Four power transistors of a small motor amplifier need cooling. Allow 2 W for all four together, in air that may reach 50 °C inside the rack, with no fan. The circuit board stands upright, and air rises along it.

Heights are measured from the board's face, lengths from the middle along the vertical, and depth from the plane of the transistors' backs.

- The transistors stand in a row with their insulated backs in one plane. Their M3 screw holes are at height 18.3, at ±6 and ±18 along the row. The screws reach 5.5 mm past that plane.
- Two M3 screws come up through the board at depth 11, at ±18, and reach 4.4 mm above its face.
- The next card leaves 25 mm of height. Depth is limited to 24 mm and length to 60 mm.

The transistors' cases should stay below 100 °C. We build 600 a year.

The part needs a flat wall for the transistors, a foot for the board and fins along the rising air. All of these run in one direction, so I saw 50 mm lengths from a 6063-T6 extrusion, tap them and anodise.

Wall and foot are 4.5 mm thick. The board screws' 4.4 mm ends just inside the foot. The transistor screws pass through the wall and stick out 1 mm, so the three fins are placed to leave a gap at height 18.3.

The fins are 1.6 mm thick with 4.2 mm of air between them, and run vertically once the board is upright. The section is 22 mm high and 18 mm deep, which leaves 3 mm to the next card.

About 60 cm² of surface is exposed. At 8 W/m²K the rise is 2/(8 x 0.006) = 42 K, so the sink reaches about 92 °C in 50 °C air. That is close to the limit, and has to be tested in a closed rack.

CAD program (OpenSCAD, mm):

```openscad
// Heat sink.

$fn = 96;

M3 = 3;
SINK_L = 50;
SINK_W = 18;
SINK_H = 22;
SINK_BASE = 4.5;
FIN_T = 1.6;
FINS = 3;
SINK_SCREWS = [[11, -18], [11, 18]];
HIGH_YS = [18, 6];
LOW_YS = [-6, -18];
FET_HOLE_Z = 18.3;
FILLET_R = 0.5;
eps = 0.01;

module sink_outline() {
    pitch = (SINK_H - SINK_BASE) / FINS;
    square([SINK_BASE, SINK_H]);
    square([SINK_W, SINK_BASE]);
    for (k = [0 : FINS - 1])
        translate([0, SINK_H - FIN_T - k * pitch])
            square([SINK_W, FIN_T]);
}

module sink_section() {
    // inner corners, then outer corners
    offset(r = FILLET_R) offset(delta = -FILLET_R)
        offset(r = -FILLET_R) offset(delta = FILLET_R)
            sink_outline();
}

module screw_hole() {
    translate([0, 0, -eps])
        cylinder(d = M3, h = SINK_BASE + 2 * eps);
}

module sink() {
    difference() {
        rotate([90, 0, 0])
            linear_extrude(height = SINK_L, center = true)
                sink_section();
        for (p = SINK_SCREWS)
            translate(p)
                screw_hole();
        for (y = concat(HIGH_YS, LOW_YS))
            translate([0, y, FET_HOLE_Z])
                rotate([90, 0, 90])
                    screw_hole();
    }
}

sink();
```
